This is the vessel of a reusable 100 mL laboratory bottle. Heights are from the bench.

- Hold 100 mL below a visible highest-fill level; show 40, 60 and 80 mL within 10%.
- Racks: body 56 mm across, rim at 100 mm.
- Cap: GL45 round thread, 45 × 4 mm, from 83 to 94 mm; bore 30 ±0.2 mm at the mouth; flat rim at 36.2 mm diameter. The shut skirt, 45.6 mm inside, ends at 79.3 mm.
- Snap-on pouring ring: lip 38.8 ±0.2 mm across, top edge rounded 0.8 mm. Below 98.2 mm it slopes in at 30° to the axis, to a 37.4 mm groove.
- Seal label: 12.5 mm disc on a plain cylinder, centred at 38 mm.
- 100 N sideways at 95 mm.
- Steam at 121 °C, sudden 60 °C changes, ethanol, bleach.
- Block 300–500 nm light.
- At most 140 g; stable on a 15° slope.
- 50,000 a year.

Sudden 60 °C changes decide the material: borosilicate 3.3 sees about 16 MPa where soda-lime would see 48. I press and blow it in a split mould, with a plunger sizing the bore, then anneal it and fire an amber stain onto the outside.

A 2.5 mm wall leaves a 51 mm bore, so 20 mL is 9.8 mm of height. Marks at 23.5, 33.3 and 43.1 mm are moulded hollows 0.15 mm deep. A bead on the shoulder at 61 mm marks about 113 mL. The glass comes to roughly 57 cm³ × 2.23 = 127 g.

The base is hollow by 0.8 mm, so the bottle stands on an outer ring and does not rock. Inside, the shoulder narrows smoothly to the bore, which has 0.5° of draft for the plunger. The collar's top slopes at 45° and stays about 2.4 mm clear of the shut skirt. Below the pouring ring the groove is left open for rinsing and for a fingernail.

The part in build123d (millimetres):

```python
"""Bottle."""

from math import radians, tan
from build123d import *

THREAD_D = 45
THREAD_R = THREAD_D / 2
BODY_R = 28
WALL = 2.5
FOOT_R, HEEL_R, HEEL_Z, BODY_Z = 24.3, 26.6, 2.8, 14
PUNT_R0, PUNT_R1, PUNT_H, FLOOR_Z = 15, 20, 0.8, 3.5  # hollow under the base, and the floor inside
SHOULDER_Z0, SHOULDER_Z1 = 53.5, 66
FILL_Z, FILL_W, FILL_H = 61, 2.6, 0.6  # bead on the shoulder: the highest level to fill to
NECK_R, ROOT_R = 21.6, 20.6  # below and above the collar
COLLAR_R, COLLAR_Z0, COLLAR_Z, COLLAR_Z1 = 25.2, 72, 73.7, 78.3  # COLLAR_R: its tip before rounding
THREAD_Z0, THREAD_Z1, RUN_OUT = 83, 94, 1.2
RIM_Z, BORE_R, BORE_DRAFT, MOUTH_ROUND = 100, 15, 0.5, 1  # GL45 mouth, sized by the plunger
THROAT_R, BORE_Z = 18.5, 84  # the inside narrows from the shoulder to the bore
LIP_R, LIP_Z, LIP_ROUND, LIP_SLOPE = 19.4, 98.2, 0.8, 30  # lip for the pouring ring; its underside slopes
GROOVE_R, GROOVE_Z = 18.7, 95.8  # round groove under it, open below the ring for rinsing and prying
TICKS, TICK_Z, TICK_STEP = 3, 23.5, 9.8
TICK_FROM, TICK_ARC = -73, 20
TICK_ROUND, TICK_DEPTH = 1, 0.15
DRAFT = 1


def lean(height, angle=DRAFT):
    """How far a drafted face leans over that height."""
    return height * tan(radians(angle))


def shoulder(z, proud=0):
    """The point of the shoulder's cone at that height."""
    return BODY_R + (NECK_R - BODY_R) * (z - SHOULDER_Z0) / (SHOULDER_Z1 - SHOULDER_Z0) + proud, z


def under_lip(r):
    """The height at which the underside of the glass lip has that radius."""
    return LIP_Z - (LIP_R - r) / tan(radians(LIP_SLOPE))


BOTTLE_OUTSIDE = [
    (0, PUNT_H), (PUNT_R0, PUNT_H, 15), (PUNT_R1, 0, 15),  # base
    (FOOT_R, 0, 3), (HEEL_R, HEEL_Z, 2), (BODY_R, BODY_Z, 60),  # heel
    (BODY_R, SHOULDER_Z0, 14),  # shoulder, with its fill bead
    (*shoulder(FILL_Z - FILL_W / 2), 1), (*shoulder(FILL_Z, FILL_H), 1.2), (*shoulder(FILL_Z + FILL_W / 2), 1.5),
    (NECK_R, SHOULDER_Z1, 12),
    (NECK_R, COLLAR_Z0, 0.8), (COLLAR_R, COLLAR_Z, 1.2), (ROOT_R, COLLAR_Z1, 1.5),  # collar
    (ROOT_R, THREAD_Z0 - RUN_OUT, 0.8), (THREAD_R, THREAD_Z0),  # GL45 neck
    (THREAD_R, THREAD_Z1), (GROOVE_R, GROOVE_Z, 1.2), (GROOVE_R, under_lip(GROOVE_R), 1.5),  # ring groove
    (LIP_R, LIP_Z, 1), (LIP_R, RIM_Z, LIP_ROUND),  # lip
]
BOTTLE_INSIDE = [
    (0, FLOOR_Z), (HEEL_R - WALL, FLOOR_Z, 3), (BODY_R - WALL, BODY_Z, 60),
    (BODY_R - WALL, SHOULDER_Z0 - WALL / 4, 12), (THROAT_R, SHOULDER_Z1, 12),
    (BORE_R - lean(RIM_Z - BORE_Z, BORE_DRAFT), BORE_Z, 30), (BORE_R, RIM_Z, MOUTH_ROUND),
]


def section(points):
    """The face that a half section encloses, standing in the XZ plane."""
    with BuildSketch(Plane.XZ) as sketch:
        Polygon(*[p[:2] for p in points], align=None)
        for r, z, radius in (p for p in points if len(p) == 3):
            fillet(sketch.vertices().sort_by_distance((r, z, 0))[0], radius)
    return sketch.sketch.face()


tick_r = BODY_R - TICK_DEPTH + TICK_ROUND
with BuildPart() as tick:
    with BuildSketch(Plane.XZ):
        with Locations((tick_r, 0)):
            Circle(TICK_ROUND)
    revolve(axis=Axis.Z, revolution_arc=TICK_ARC)
    fillet(tick.faces().filter_by(GeomType.PLANE).edges(), 0.9 * TICK_ROUND)
with BuildPart() as bottle:
    revolve(section(BOTTLE_OUTSIDE + BOTTLE_INSIDE[::-1]), Axis.Z)
    with Locations(*[(0, 0, TICK_Z + k * TICK_STEP) for k in range(TICKS)]):
        add(tick.part, rotation=(0, 0, TICK_FROM), mode=Mode.SUBTRACT)

result = bottle.part
```
